A hydraulic cylinder moves a truck's forks sideways. Two of these cheeks, one above and one below the rod's eye, join it to the fork carrier. Measure from the pin's axis.

- Pin: 20 mm. Eye: 50 mm across, 19.4 mm high over its ball, in a gap of 20 mm between the cheeks. The cylinder's rod is 25 mm thick and begins 27 mm from the pin.
- The carrier's upright is a steel bar 40 mm square. Its near face is 35 mm from the pin along the stroke; its back is 6 mm behind the pin's axis.
- The cylinder pushes with up to 33 kN and pulls with up to 25 kN.
- Room: at one end of the stroke, a fixed plate comes within 32 mm of the pin on the cylinder's side. The forks' shanks pass 34 mm in front.
- The pin must fit both cheeks in line. 120 a year.

Two cheeks share the load, so each takes 16.5 kN in push and 12.5 kN in pull. At 12 mm thick, the pin presses on its hole with 16,500 / (20 × 12) = 69 MPa. In pull, the section beside the hole, 30 × 12 mm, takes 35 MPa. S355 carries both easily.

The shape hooks round a corner of the upright. One edge, 31 mm long, butts against its near face and takes the push directly. A tongue runs 30 mm along its back and gives the pull a second weld, loaded in shear.

Round the pin, the cheek reaches 23 mm toward the cylinder. That is 4 mm short of the rod, which is too thick to pass between the cheeks, and 9 mm short of the fixed plate. It reaches 25 mm forward, 9 mm short of the forks.

It is laser-cut flat plate. Welding would pull two finished holes out of line, so both are drilled and reamed together afterwards.

CAD program (build123d, mm):

```python
"""Shift rod lug."""

from build123d import *

HEAVY = 25
TILT_Y = 1775
WEAR = 5
BARS_Y = TILT_Y + HEAVY + WEAR
SHIFT_BASE_X = -128
SHIFT_WEB_X = 345
SHIFT_WEB_T = 40
SHIFT_Y = 1811
SHIFT_LENGTH = 418
SHIFT_PIN = 20
SHIFT_EYE = 50
SHIFT_LUG_T = 12
CUT = Mode.SUBTRACT


def outline(*corners, mode=Mode.ADD):
    """A polygon in the open sketch; a corner is (u, v) or (u, v, radius)."""
    face = Face(Wire.make_polygon([c[:2] for c in corners]))
    for u, v, radius in (c for c in corners if len(c) == 3):
        face = face.fillet_2d(radius, [face.vertices().sort_by_distance((u, v, 0))[0]])
    add(face if face.normal_at().Z > 0 else -face, mode=mode)


def discs(d, *spots, mode=Mode.ADD):
    with Locations(*spots):
        Circle(d / 2, mode=mode)


def holes(d, *spots):
    discs(d, *spots, mode=CUT)


def shift_lug(*corners):
    """One cheek of a clevis, about its pin; both cheeks are reamed in line after welding."""
    with BuildPart() as lug:
        with BuildSketch():
            outline(*corners)
            holes(SHIFT_PIN, (0, 0))
        extrude(amount=SHIFT_LUG_T / 2, both=True)
    return lug.part


r, web, back = SHIFT_EYE / 2, SHIFT_WEB_X - SHIFT_WEB_T / 2 - SHIFT_BASE_X - SHIFT_LENGTH, BARS_Y - SHIFT_Y

result = shift_lug((2 - r, r, 20), (2 - r, -r, 20), (web + 30, -r, 10), (web + 30, back), (web, back), (web, r))
```
